A sensor gantry hangs on the front of a tractor's enclosure by two level arms of 50 mm square tube. Design what joins one arm's end to the enclosure; the same piece should serve left and right.

Datum is the arm's centre line. The enclosure offers a flat wall square to the arm, with a 40 mm post behind it whose centre line is 20 mm inboard. The wall ends 2 mm outboard of the datum. The post has M6 threads 50 mm above and 50 mm below datum height. A lamp begins 69 mm above the datum.

Each arm carries 12 kg. With 3 g shocks and fore-and-aft rocking, the moment that pulls the top away from the wall reaches 110 N·m. It lives outdoors in dust and spray. Volume is six a year.

The arm and the post don't line up, so the joint is a flat plate that bridges the 20 mm between them. It is cut from 8 mm S235 by laser and welded to the arm's end.

The plate is 128 mm high and 72 mm wide. That leaves 14 mm beyond each screw, 11 mm at each side of the tube for a weld, and 5 mm below the lamp. The two 6.6 mm holes sit 50 mm above and below the middle and 20 mm to one side. Turned over, the same plate fits the other side.

The moment pulls the upper screw with 110 N·m / 114 mm, about 1 kN. The screw stands to one side, so over the 25 mm to the tube its pull spreads to only about 30 mm of the tube's edge. There it bends the plate to 1 kN × 25 mm / (30 mm × (8 mm)² / 6), about 78 MPa. That is a third of S235's yield strength, so the plate stays stiff and flat. There is also a 20 mm hole in the middle, inside the tube.

The part in build123d (millimetres):

```python
"""Gantry foot."""

from functools import cache
from build123d import *

CLEARANCE = {3: 3.4, 4: 4.5, 5: 5.5, 6: 6.6, 8: 9, 10: 11, 12: 13.5, 14: 15.5, 16: 17.5}
TUBE = 40
CAB_Y = 560
POST_Y = CAB_Y - TUBE / 2
GANTRY_Y = 560
ARM_Z = 1368
GANTRY_FOOT = 8
GANTRY_BOLTS_Z = (1318, 1418)


@cache
def make_gantry_foot():
    """The bolts stand on the enclosure's post, the arm 20 further out. The origin lies on the arm's centre line; X points up and Y inboard."""
    with BuildPart() as p:
        with BuildSketch():
            RectangleRounded(GANTRY_BOLTS_Z[1] - GANTRY_BOLTS_Z[0] + 28, 72, 6)
            with Locations(*[(z - ARM_Z, GANTRY_Y - POST_Y) for z in GANTRY_BOLTS_Z]):
                Circle(CLEARANCE[6] / 2, mode=Mode.SUBTRACT)
            Circle(10, mode=Mode.SUBTRACT)
        extrude(amount=GANTRY_FOOT / 2, both=True)
    return p.part


result = make_gantry_foot()
```
